A tall dresser is tied to the wall through its uppermost board, so that a child's pull can't bring it down.

Datum: middle of the rear edge, underside; distances run forward and to each side.

- Two steel wall brackets, 2.5 thick, lie on the upper face. Each has 4.2 × 16 screws at 350 out, 40 and 85 forward. Together they hold back 94 N; one may get it all.
- The cupboard below is 977 wide and 272 deep. Its sides, centred 479.5 out, bring bolts for 5 mm holes at 50 and 212 forward, and 8 mm dowels at 82 and 180.
- Its back panel, 4 thick and 952 wide, stands 6 to 10 forward and rises 5 into the underside.
- Mouldings standing out 47 must be covered. Their 8 mm dowels are 292 forward at 0 and 440 out, and 508.5 out at 188 and 252 forward.
- Overhang 55 at most.
- 500 a year.

The bracket screws set the thickness. They reach 13.5 into the wood, and an 18 mm board takes their 14 mm pilots without letting them through into the cupboard. The pull is mostly sideways on the screws: 94 N over two of them is 47 N each, little for pine. Drilling the pilots in the shop also makes sure that the brackets go where they should.

The board is edge-glued pine, 1075 × 321, with its grain along the length. That leaves an overhang of 49, a 2 mm step beyond the mouldings.

On the underside, the groove for the back is 4.4 wide and stops before the ends. Bolt and dowel holes are 12 deep, so nothing but the bracket pilots opens on top. Front and end edges are chamfered 2. Stain and oil finish it.

The model, in OpenSCAD:

```openscad
// Top.

$fn = 96;

WIDTH = 977;
HUTCH_D = 272;
T = 18;  // thickness of this board, and of the cupboard's sides
EASE = 2;  // chamfer on the edges that show
TOP_OUT = 49;
INNER = WIDTH - 2 * T;
MOULD_DOWEL_OUT = 20;
MOULD_DOWEL_X = [-440, 0, 440];
MOULD_DOWEL_IN = [20, 84];
PLY = 4;
PLAY = 0.4;
GROOVE_LEAD = 1;
BACK_Y = -10;
BACK_GROOVE = 6;
BACK_W = INNER + 2 * BACK_GROOVE - 1;
PITCH = 32;
CAM_REAR = 50;
CAM_FRONT = 60;
BOLT_HOLE = 5;
DOWEL_D = 8;
FACE_HOLE = 12;
BRACKET_X = 350;
BRACKET_T = 2.5;
BRACKET_SCREW_YS = [-40, -85];
BRACKET_SCREW_L = 16;
PILOT = 2.8;
HANDS = [-1, 1];
EPS = 0.01;

// Pilot holes for a screw whose head stands so far above the face.
module pilots(points, length, through) {
    depth = floor(length - through + 1);
    for (p = points)
        translate([p[0], p[1], -T - EPS])
            cylinder(h = depth + EPS, d = PILOT);
}

function cam_ys(depth) = [-CAM_REAR, CAM_FRONT - depth];

function dowel_ys(depth) = [-CAM_REAR - PITCH, CAM_FRONT + PITCH - depth];

function moulding_dowels(depth, hand) =
    [for (y = MOULD_DOWEL_IN) [hand * (WIDTH / 2 + MOULD_DOWEL_OUT), y - depth]];

// Board with its front and side edges eased, top and bottom.
module board(w, d) {
    hull() {
        translate([-w / 2, -d, -T + EASE])
            cube([w, d, T - 2 * EASE]);
        translate([-w / 2 + EASE, -d + EASE, -T])
            cube([w - 2 * EASE, d - EASE, T]);
    }
}

// Stopped groove for the back, with a chamfered mouth.
module back_groove() {
    groove_w = PLY + PLAY;
    translate([0, BACK_Y + groove_w / 2, 0]) {
        hull()
            for (hand = HANDS)
                translate([hand * BACK_W / 2, 0, -BACK_GROOVE])
                    cylinder(h = BACK_GROOVE + EPS, d = groove_w);
        hull()
            for (hand = HANDS)
                translate([hand * BACK_W / 2, 0, -GROOVE_LEAD])
                    cylinder(h = GROOVE_LEAD + EPS,
                             r1 = groove_w / 2,
                             r2 = groove_w / 2 + GROOVE_LEAD + EPS);
    }
}

module face_holes(points, d) {
    for (p = points)
        translate([p[0], p[1], -FACE_HOLE])
            cylinder(h = FACE_HOLE + EPS, d = d);
}

// The board, upside down: its underside is z = 0 and faces +z, and forward is -y.
module deck(depth, out) {
    side_xs = [-(INNER + T) / 2, (INNER + T) / 2];
    bolts = [for (x = side_xs, y = cam_ys(depth)) [x, y]];
    dowels = concat(
        [for (x = side_xs, y = dowel_ys(depth)) [x, y]],
        [for (x = MOULD_DOWEL_X) [x, -depth - MOULD_DOWEL_OUT]],
        [for (hand = HANDS, p = moulding_dowels(depth, hand)) p]
    );

    difference() {
        board(WIDTH + 2 * out, depth + out);
        back_groove();
        face_holes(bolts, BOLT_HOLE);
        face_holes(dowels, DOWEL_D);
    }
}

bracket_points = [for (s = HANDS, y = BRACKET_SCREW_YS) [s * BRACKET_X, y]];

difference() {
    deck(HUTCH_D, TOP_OUT);
    pilots(bracket_points, BRACKET_SCREW_L, BRACKET_T);
}
```
